- This shaft carries the ball bearing that rolls on a cam and so raises two lifting arms in a balance.
- Datum: middle of the shaft, which is also the middle of the bearing.
- Bearing: type 686, bore 6 mm, outside 13 mm, width 5 mm. It must stay in line with the cam below.
- Arms: 3 mm thick, inner faces at ±17.2 mm, 4.00 mm holes. They must sit rigidly on the shaft and parallel to each other.
- A loose tube, bore 6 mm, outside 8 mm, length 14.4 mm, fills the space between the bearing and one arm.
- Load: 26 N from the cam at the middle, a few times a day.
- Bearing and tube are put on from one end, before the arm.
- Environment: dry, 10 to 30 °C. Quantity: 4,000 a year.

The bearing needs a positive stop on one side, since the tube keeps it on the other. So the shaft is 8 mm thick from +2.5 mm to the far arm, and the bearing is pushed against that shoulder. This puts it in the middle without measuring.

Its seat is 6.00 mm across and 5 mm long. Beyond it the shaft drops to 5.7 mm, so the bearing slides on freely and is pressed only over the last few millimetres. The tube goes over the same thin part and has 0.3 mm of end play.

Both ends are turned to 4.03 mm for a press fit in the arms' 4.00 mm holes, with shoulders at ±17.2 mm that hold the arms parallel.

Strength is ample: 26 N in the middle of 34.4 mm gives at most 224 N mm, about 12 MPa on 5.7 mm. Stainless 303 is chosen because it turns well and doesn't rust.

CAD program (build123d, mm):

```python
"""Follower shaft."""

from build123d import *

SPIGOT_D = 4
SPIGOT_PRESS = 0.03
ARM_X = 17.2
ARM_T = 3
ROLLER_BORE = 6
ROLLER_W = 5
SPACER = (8, 1, 14.4)


def turned(*profile):
    """A piece revolved about z from (radius, z) corners."""
    with BuildPart(mode=Mode.PRIVATE) as piece:
        with BuildSketch(Plane.XZ):
            Polygon(*profile, align=None)
        revolve(axis=Axis.Z)
    return piece.part


def shaft_corners(*body):
    """The (diameter, z) corners of a shaft between the arms, which are pressed on its ends up to the shoulders."""
    d, end = SPIGOT_D + SPIGOT_PRESS, ARM_X + ARM_T
    spigot = [(d, ARM_X), (d, end - 0.4), (d - 0.4, end)]
    return [*[(d, -z) for d, z in spigot[::-1]], *body, *spigot]


FOLLOWER_CORNERS = shaft_corners((ROLLER_BORE - 0.3, -ARM_X), (ROLLER_BORE - 0.3, -ROLLER_W / 2 - 0.5), (ROLLER_BORE, -ROLLER_W / 2), (ROLLER_BORE, ROLLER_W / 2),  # seat js5
                                 (SPACER[0], ROLLER_W / 2), (SPACER[0], ARM_X))
corners = FOLLOWER_CORNERS

result = turned((0, corners[0][1]), *[(d / 2, z) for d, z in corners], (0, corners[-1][1]))
```
